Under each side arm of a spraying drone an 18 mm tube lies level, 238 mm long, with a nozzle at each end; a 22 mm tube comes straight down and carries it. Both are anodised aluminium with 1 mm walls. This piece joins them. From the level tube's axis, the upright tube begins at 9 mm, where it stands on the level one, and a valve clamps onto it from 33 mm up. That valve's body hangs beside the joint, 14.5 mm from the upright's axis. The liquid runs in separate hoses, so nothing has to seal. The load is the bar with its nozzles, roughly 0.1 kg, plus knocks against crop and hands. It is soaked in pesticide daily. Make 40,000 a year.

Nothing flows through the joint, so it can be a plain bonded socket. PA6-GF30, injection moulded, gives the three bores in one shot with cores drawn to the left, the right and upward.

The level tube passes through a sleeve 44 mm long. Its bore is 18.1 mm in the middle and opens by 0.5° a side, which frees the cores and leaves a gap for adhesive. The upright socket ends at 33 mm, under the valve, and so holds 24 mm of tube, more than one diameter. At the tube's end its bore is about 22.1 mm.

The side walls are between 2.0 and 2.8 mm, so they cool evenly. The upright part is 26.6 mm across, which leaves 1.2 mm to the valve. Its core runs on past the level tube to a closed floor, whose outer edge is rounded by 3 mm.

The part in build123d (millimetres):

```python
"""Spray tee."""

import math
from build123d import *

DROP_D = 22
BAR_D = 18
SPRAY_TEE = (BAR_D, 44, DROP_D - 0.4, 33)  # run: bore, length; branch: bore at its floor, length
TEE_WALL = 2.5
SOCKET_PLAY = 0.1
X = Vector(1, 0, 0)
Z = Vector(0, 0, 1)
CUT = Mode.SUBTRACT


def tan(angle):
    return math.tan(math.radians(angle))


def post(at, d, length, way=Z, draft=0, mode=Mode.ADD):
    """A round boss or hole, or a list of them, that starts at d and narrows by its draft."""
    foot = (Align.CENTER, Align.CENTER, Align.MIN)
    with Locations(*(Plane(origin=p, z_dir=way) for p in (at if isinstance(at, list) else [at]))):
        if draft:
            Cone(d / 2, d / 2 - length * tan(draft), length, align=foot, mode=mode)
        else:
            Cylinder(d / 2, length, align=foot, mode=mode)


def branch_way(angle):
    return X.rotate(Axis.Y, -angle)


def tee_body(sizes, angle, start=0):
    run_d, run_length, branch_d, branch_length = sizes
    post((-run_length / 2, 0, 0), run_d + 2 * TEE_WALL + 0.6, run_length, X)
    post(branch_way(angle) * start, branch_d + 2 * TEE_WALL, branch_length - start, branch_way(angle))


SPRAY_TEE_FLOOR = -16
SPRAY_TEE_CORES = [(Z * SPRAY_TEE_FLOOR, SPRAY_TEE[2] + SOCKET_PLAY, Z), *((Vector(), SPRAY_TEE[0] + SOCKET_PLAY, way) for way in (X, -X))]

with BuildPart() as tee:
    tee_body(SPRAY_TEE, 90, SPRAY_TEE_FLOOR - TEE_WALL)
    fillet(tee.edges().sort_by(Axis.Z)[0], 3)
    post(Z * (SPRAY_TEE_FLOOR - TEE_WALL), SPRAY_TEE[2] + 2 * TEE_WALL - 6, 0.85, -Z, 85)
    for at, d, way in SPRAY_TEE_CORES:
        post(at, d, 60, way, -0.5, CUT)

result = tee.part
```
